The rear housing of a disinfection robot needs a lid that keeps splashes and spray out and carries a fogger of up to 4 kg; 100 a year. The housing is 450 mm wide and 588 mm long outside; from the middle of its rim, the flanks have M4 nuts 150 mm ahead and behind, 11 mm below the rim, and a tank stands against the front with its top 8 mm below the rim. The lid stands on the rim by four ledges of 3 mm aluminium, 40 mm long and 16 mm high, which are welded inside its sides 240 mm ahead and behind; the model below still lacks these ledges. The fogger's two stands sit 62 mm above the rim, with M4 screws 72 mm to each side, 120 and 236 mm behind. On the centre line a hose passes 257 mm ahead in a grommet for a 30 mm hole, and an M12 cable gland sits 132 mm ahead. A vent with a 90 mm filter lies 146 mm right and 216 mm behind, under a cowl with three screws on a 52 mm radius.

I fold this lid from 2 mm 5052 aluminium, because the fogger stands on its flat top; it is laser-cut and powder-coated.

The top is 454 × 593 mm and lies 62 mm above the rim. Skirts on the sides and rear hang 22 mm below the rim, so water runs off outside the housing. The front one ends 7 mm below the rim, 1 mm above the tank. There is 0.4 mm of room at each end. In width the lid fits skin to skin, so the sides have to be eased over the housing; four screws through 5 mm holes then hold them.

The top has four 4.5 mm holes for the stands, a 30 mm hole for the hose's grommet and a 12.3 mm hole for the gland. The vent is 84 mm across, so its edge carries the 90 mm filter, with three 4 mm holes round it for the cowl's screws.

The folds leave a 3 × 4 mm hole at the top of each of the four corners and a 0.4 mm seam below it, which would let spray in. After coating, I have both closed from inside with elastic seam sealer, from the top down to the rim. Below the rim the seams stay open: there the housing's own wall keeps the spray out, and leaves no room for a bead.

The part in CadQuery (millimetres):

```python
"""Fogger base. The black lid of the rear housing, about its middle.

The front is -y. Heights count from the floor; the housing's rim is at 888.
After coating, the corners are closed from inside with elastic seam sealer, from the top down to the rim.
TANK_Y, HOUSING_Y, COWL_AT, TILT_Y, HOSE_WAY and LEAD_WAY count from the robot's middle, 152 ahead of the housing's.
"""

import cadquery as cq

SIDES = (-1, 1)
CLEAR = {3: 3.4, 4: 4.5, 5: 5.5, 6: 6.6, 8: 9.0}  # ISO 273 medium
PILOT_CLEAR = 4
GLAND_D = 12
SEAM = 0.4  # gap where two folded edges meet
BODY_X = 225
TANK_Y = (-478, -142)
TANK_TOP = 880
HOUSING_Y = (TANK_Y[1], 446)
HOUSING_MID, HOUSING_L = sum(HOUSING_Y) / 2, HOUSING_Y[1] - HOUSING_Y[0]
BASE_T, BASE_Z, BASE_SCREW_Z, BASE_SCREW_Y = 2, (866, 950), 877, (-150, 150)
COWL_AT = (-146, 368)
COWL_BOLT_R = 52
VENT_D = 84
TILT_Y = 330
STAND_HOLES = [(72, s * 58) for s in SIDES]
HOSE_WAY, LEAD_WAY = (0, -105), (0, 20)  # through the fogger's base
GROMMET_HOLE = 30


def folded(plane, half, top, left, right, t):
    """The section of a sheet folded down at both sides, to the heights left and right. Bends have an inner radius of t."""
    return (
        cq.Workplane(plane)
        .moveTo(half, right)
        .lineTo(half, top - 2 * t)
        .tangentArcPoint((-2 * t, 2 * t))
        .lineTo(-half + 2 * t, top)
        .tangentArcPoint((-2 * t, -2 * t))
        .lineTo(-half, left)
        .lineTo(-half + t, left)
        .lineTo(-half + t, top - 2 * t)
        .tangentArcPoint((t, t))
        .lineTo(half - 2 * t, top - t)
        .tangentArcPoint((t, -t))
        .lineTo(half - t, right)
        .close()
    )


x, y, (hem, top) = BODY_X + BASE_T, HOUSING_L / 2 + BASE_T + SEAM, BASE_Z

# front and back walls, cut back at the top for the side bends
base = folded("YZ", y, top, TANK_TOP + 1, hem, BASE_T).extrude(BODY_X - SEAM, both=True)
base = base.cut(
    cq.Workplane("XY", origin=(0, 0, top - 6))
    .pushPoints([(s * (x - 2.5), 0) for s in SIDES])
    .rect(5, 2 * y)
    .extrude(6)
)

# side walls
base = base.union(folded("XZ", x, top, hem, hem, BASE_T).extrude(y - 6, both=True))
base = base.union(
    cq.Workplane("XY", origin=(0, 0, hem))
    .pushPoints([(s * (BODY_X + BASE_T / 2), 0) for s in SIDES])
    .rect(BASE_T, 2 * y)
    .extrude(top - 6 - hem)
)

# screws into the housing
base = base.cut(
    cq.Workplane("YZ", origin=(-x, 0, 0))
    .pushPoints([(at, BASE_SCREW_Z) for at in BASE_SCREW_Y])
    .circle(5 / 2)
    .extrude(2 * x)
)

# holes in the top
base = base.cut(
    cq.Workplane("XY", origin=(0, -HOUSING_MID, top))
    .pushPoints([HOSE_WAY])
    .circle(GROMMET_HOLE / 2)
    .pushPoints([LEAD_WAY])
    .circle((GLAND_D + 0.3) / 2)
    .pushPoints([(s * u, TILT_Y + v) for s in SIDES for u, v in STAND_HOLES])
    .circle(CLEAR[4] / 2)
    .pushPoints([COWL_AT])
    .circle(VENT_D / 2)
    .extrude(-BASE_T)
)
base = base.cut(
    cq.Workplane("XY", origin=(COWL_AT[0], COWL_AT[1] - HOUSING_MID, top))
    .polarArray(COWL_BOLT_R, 90, 360, 3)
    .circle(PILOT_CLEAR / 2)
    .extrude(-BASE_T)
)

result = base
```
